A track tensioner's spring pushes with 14.5 to 17.9 kN, and this part takes that push at the rear end and hands it to an M20 threaded adjuster, which is screwed 24 mm into it on the same axis. The datum is the spring's rear face. The spring is 75 mm across outside and 45 inside, of 15 mm wire, and 305 mm long as held. From its front end a guide rod, 43 mm across, reaches 140 mm into it; the rod comes 20 mm closer when the spring gives, and must then meet this part. An M16 × 60 screw through the rod's 12 mm end lip holds the spring at its length, and pulls on this part. A roller's waist passes 43 mm below the axis, between rims 84 mm apart. We need 120 a year, for wet and gritty use.

Both screws must pull or push on the axis, so this is one solid turned piece: a flange for the spring and a sleeve inside it. C45 gives the two threads strength in hand, and zinc keeps off rust.

The sleeve is 145 mm long. With the rod's 140 that leaves the 20 mm of recoil, and the sleeve's end is the stop. At 43 mm across it guides the rear half of the coil with 1 mm of play all round.

The flange is 70 mm across, which supports the wire past its middle, fits between the roller's rims and stays 8 mm above its waist. It is 10 mm thick: 17.9 kN on a 60 mm circle bends it at the sleeve with about 70 MPa.

The M16 thread is 32 mm deep, for the 28 mm of screw that arrive. The M20 thread behind is 29 mm deep.

CAD program (CadQuery, mm):

```python
"""Spring seat."""

import math
import cadquery as cq

LEAD_IN = 1  # chamfer on the sleeve's end and the flange's rear edge
ROD_D = 43
SEAT_D, SEAT_T, SLEEVE_L = 70, 10, 145
CAGE_SCREW = 16
ADJUSTER = 20
SEAT_HOLES = {CAGE_SCREW: (14, 32, 37), ADJUSTER: (17.5, 29, 35)}  # tap drill, thread's depth, hole's depth


def drill_point(d):
    return d / 2 / math.tan(math.radians(70))


def blind_thread(screw, hole, face, way):
    """The profile of a tapped hole from its point to its mouth; way is the side, 1 or -1, on which it opens."""
    core, tapped, drilled = hole
    return [(r, face - way * depth) for r, depth in ((0, drilled + drill_point(core)), (core / 2, drilled), (core / 2, tapped), (screw / 2, tapped), (screw / 2, 0))]


def seat_outside():
    """From the sleeve's end to the back of the flange; the spring bears at z = 0."""
    return [(ROD_D / 2 - LEAD_IN, SLEEVE_L), (ROD_D / 2, SLEEVE_L - LEAD_IN), (ROD_D / 2, 0), (SEAT_D / 2, 0), (SEAT_D / 2, LEAD_IN - SEAT_T), (SEAT_D / 2 - LEAD_IN, -SEAT_T)]


front, back = blind_thread(CAGE_SCREW, SEAT_HOLES[CAGE_SCREW], SLEEVE_L, 1), blind_thread(ADJUSTER, SEAT_HOLES[ADJUSTER], -SEAT_T, -1)
seat = (
    cq.Workplane("XZ")
    .polyline([*front, *seat_outside(), *reversed(back)])
    .close()
    .revolve(360, (0, 0, 0), (0, 1, 0))
)

result = seat
```
